- Right side wall of a cleaning robot's upper frame. It bears half of the head with 10 kg of water, and a lifting grip: 231 N, to be doubled for a jerk.
- Datum: the floor under the robot's centre; y rear, z up, x outward, mm. Outer face at x 160.
- Chassis top z 173: M5 at x 173, y -38/5/112. Keep its tyre window free, y 23 to 81.
- Tray on top, z 436: M5 from above at (146,-96/99) and (144,-62/4/70), given as x,y.
- Grip: M3 from outside at y 98/126, z 403/423.
- Behind a service door, as y,z: breaker, body 20 x 36 at (-16,380), M4 ±26 in z; brake lever, pilot 20 x 22 at (-15,329), M4 from inside at (-35,320/338); water filter, ports at (-16,268±17), M4 ±36 in z.
- Door hinge (-55,260/358) and striker (31,298/314): M4 from inside.
- Damp; 2,000 a year.

A wall with a foot and a top flange is a simple Z, so I cut it by laser from 1.9 mm S235, fold it twice and powder coat it. The foot turns outward to reach the chassis screws, and the flange turns inward under the tray.

Lifting is the hard case. A jerk of 462 N pulls the wall up, 14 mm inside the foot's screws, and bends the foot with 6.5 N m. The grip stands above the foot's rear piece, 43 mm long. If that takes it all, the 23 mm³ of sheet left beside its screw hole see 290 MPa, over a fifth above the yield of 235: the sheet alone is too weak. So the rear piece carries a steel strip of 40 x 20 x 3 mm on top, under the head of an M5 x 10 screw. It is spot-welded on after folding, before the coat. The strip's 52 mm³ can bear the whole moment at 125 MPa. A lifting test must settle it.

Breaker and filter reach through openings of 21 x 37 and 13 x 48 mm, and their screws come from outside into clinch nuts. The brake lever's pilot passes its opening with 0.3 mm a side. Lever, hinge and striker have their own threads, and get plain 4.5 mm holes. A window of 72 x 163 mm behind them saves weight.

The model, in CadQuery:

```python
"""Right frame. Here x points to the robot's left, so the part lies at negative x, its outer face at -160."""

import cadquery as cq

WALL = 3
PLATE, SHEET = 3.04, 1.9  # 11 and 14 gauge
BEND_R = 2
CLEAR = {3: 3.4, 4: 4.5, 5: 5.5, 6: 6.6, 8: 8.4, 10: 10.5}  # ISO 273 clearance holes
CLINCH = {3: 4.2, 4: 5.4, 5: 6.4, 6: 8.7}
SIDES = (-1, 1)


def grid(us, vs):
    return [(u, v) for u in us for v in vs]


CHASSIS_Z = 170
CHASSIS_TOP = CHASSIS_Z + PLATE
BODY_Z = 212
BODY_TOP = 441
TRAY_TOP = BODY_TOP - WALL
NOTCH_Z = 312
GRIP_SCREWS = grid((98, 126), (403, 423))
WHEEL_W = 46
AXLE_Y = 52
WHEEL_WINDOW = (WHEEL_W + 6, 58)  # at full bump the tyre rises through the chassis and the side frame's foot
BOWDEN_Y = -10
FRAME_X, FRAME_Y = 160, (-105, 150)
STRIP, STRIP_AT = (20, 40, 3), (-173, 102)  # welded on the foot's rear piece, under the screw's head: the lifting grip pulls there
FRAME_SCREWS, MID_SCREWS = [(-173, -38), (-173, 5), (-173, 112)], [(-146, -96), (-146, 99)]
CHEEK_SCREWS = [(-144, -62), (-144, 4), (-144, 70)]
BREAKER_AT, FILTER_AT = (-16, 380), (-16, 268)  # what drips lies under what is live
BREAKER_SCREWS = [(BREAKER_AT[0], BREAKER_AT[1] + s * 26) for s in SIDES]
FILTER_SCREWS = [(FILTER_AT[0], FILTER_AT[1] + s * 36) for s in SIDES]
LEVER_Y = -36
LEVER_Z = 329
LEVER_PILOT = (20, 22)
LEVER_PILOT_AT = (BOWDEN_Y - 5, LEVER_Z)
LEVER_SCREWS = [(LEVER_Y + 1, LEVER_Z + s * 9) for s in SIDES]
HINGE_SCREWS, STRIKER_SCREWS = grid((-55,), (260, 358)), grid((31,), (NOTCH_Z - 14, NOTCH_Z + 2))
FRAME_TOP = TRAY_TOP - SHEET
FAR = 700


def centred(size, at, r):
    """A cutter through the frame's wall: a rounded rectangle about a point (y, z)."""
    return cq.Workplane("YZ").center(*at).rect(*size).extrude(-FAR).edges("|X").fillet(r)


def window(y0, y1, z0, z1, r):
    return centred((y1 - y0, z1 - z0), ((y0 + y1) / 2, (z0 + z1) / 2), r)


front, rear = FRAME_Y
outer, inner = -FRAME_X, SHEET - FRAME_X
foot_end, foot_top = outer - 23, CHASSIS_TOP + SHEET
r_in, r_out = BEND_R, BEND_R + SHEET

# the bent sheet: top flange, wall and foot
frame = (
    cq.Workplane("XZ", origin=(0, rear, 0))
    .moveTo(inner + 24, FRAME_TOP)
    .lineTo(outer + r_out, FRAME_TOP)
    .tangentArcPoint((-r_out, -r_out))
    .lineTo(outer, foot_top + r_in)
    .tangentArcPoint((-r_in, -r_in))
    .lineTo(foot_end, foot_top)
    .lineTo(foot_end, CHASSIS_TOP)
    .lineTo(inner - r_out, CHASSIS_TOP)
    .tangentArcPoint((r_out, r_out))
    .lineTo(inner, FRAME_TOP - SHEET - r_in)
    .tangentArcPoint((r_in, r_in))
    .lineTo(inner + 24, FRAME_TOP - SHEET)
    .close()
    .extrude(rear - front)
)

# notches and windows
frame = (
    frame.cut(window(front - 20, -48, 0, BODY_Z + 14, 5))
    .cut(window(110, FAR, FRAME_TOP - 6, FAR, 2))
    .cut(window(124, FAR, 0, CHASSIS_TOP + 10, 3))
    .cut(window(56, 128, 215, 378, 14))
    .cut(window(AXLE_Y - WHEEL_WINDOW[1] / 2, AXLE_Y + WHEEL_WINDOW[1] / 2, 0, CHASSIS_TOP + 10, 3))
    .cut(centred((21, 37), BREAKER_AT, 1))
    .cut(cq.Workplane("YZ").center(*FILTER_AT).slot2D(48, 13, 90).extrude(-FAR))
    .cut(centred((LEVER_PILOT[0] + 0.6, LEVER_PILOT[1] + 0.6), LEVER_PILOT_AT, 3.3))
)

frame = frame.union(
    cq.Workplane("XY", origin=(*STRIP_AT, foot_top)).box(*STRIP, centered=(True, True, False))
)

# holes in the foot and the top flange, then in the wall
above = cq.Workplane("XY", origin=(0, 0, FRAME_TOP))
inside = cq.Workplane("YZ")
frame = (
    frame.copyWorkplane(above)
    .pushPoints(FRAME_SCREWS)
    .hole(CLEAR[5])
    .copyWorkplane(above)
    .pushPoints(MID_SCREWS + CHEEK_SCREWS)
    .hole(CLINCH[5])
    .copyWorkplane(inside)
    .pushPoints(GRIP_SCREWS)
    .hole(CLINCH[3])
    .copyWorkplane(inside)
    .pushPoints(HINGE_SCREWS + STRIKER_SCREWS + LEVER_SCREWS)
    .hole(CLEAR[4])
    .copyWorkplane(inside)
    .pushPoints(BREAKER_SCREWS + FILTER_SCREWS)
    .hole(CLINCH[4])
)

result = frame
```
